Drilled water channels in an anodised aluminium block have three open ends that must be closed tightly but can be opened for cleaning. Each block needs three closures, so 450 a year.
- Mouth: M6 thread from 2.5 to 9.5 mm below the face, with a plain 6.2 mm bore above it.
- Around the mouth is a recess, 8.6 mm wide and 0.8 mm deep, for a 6 × 1 mm O-ring.
- In one mouth a crossing channel begins 9.7 mm below the face and must stay free.
- That same mouth opens into a 10 mm round window in a plate 4 mm thick. The closure must not stand out of it, and a tool must reach it there.
- Water at 2 bar, constantly wet.

The closure is a short screw with a flat head, turned from 6061-T6 and anodised like the block, so that two different metals do not sit together in water.

The 9.5 mm head covers the 8.6 mm recess and seats metal to metal. The O-ring is then squeezed from 1 to 0.8 mm however hard the plug is tightened. Pressure pushes with only 0.2 MPa × 58 mm² = 12 N. The head is 1.5 mm high and disappears in the window.

There is no room for a spanner in that window, so the drive is a 3 mm hexagon socket. It ends 1.5 mm below the seat, above the threaded part, and a drilled hole under it takes the broach's chips. The shank is 8 mm long and stops 1.7 mm short of the crossing channel.

The model, in CadQuery:

```python
"""Gallery plug. Its head seats on the block, and squeezes the O-ring by a fifth."""

import math

import cadquery as cq

EDGE = 0.5
PORT_THREAD = 6
BUNG_HEAD_D, BUNG_HEAD_T, BUNG_AF, BUNG_SOCKET_L = 9.5, 1.5, 3.05, 3  # the head's diameter and height, the socket's width across flats and depth
BUNG_DRILL_D, BUNG_DRILL_L = 3, 4  # room for the broach's chips
BARB_THREAD_L = 8


def hex_socket(z, af, depth):
    return (
        cq.Workplane("XY", origin=(0, 0, z))
        .polygon(6, af / math.cos(math.pi / 6))
        .extrude(-depth)
    )


def turned(profile):
    """A solid of revolution about z through (diameter, z)."""
    return (
        cq.Workplane("XZ")
        .polyline([(d / 2, z) for d, z in profile])
        .close()
        .revolve(360, (0, 0), (0, 1))
    )


part = turned([
    (0, -BARB_THREAD_L), (PORT_THREAD - 1.2, -BARB_THREAD_L), (PORT_THREAD, 0.6 - BARB_THREAD_L), (PORT_THREAD, 0),
    (BUNG_HEAD_D, 0), (BUNG_HEAD_D, BUNG_HEAD_T - EDGE), (BUNG_HEAD_D - 2 * EDGE, BUNG_HEAD_T), (0, BUNG_HEAD_T),
])

result = (
    part
    .faces(">Z").workplane().hole(BUNG_DRILL_D, BUNG_DRILL_L)
    .cut(hex_socket(BUNG_HEAD_T, BUNG_AF, BUNG_SOCKET_L))
)
```
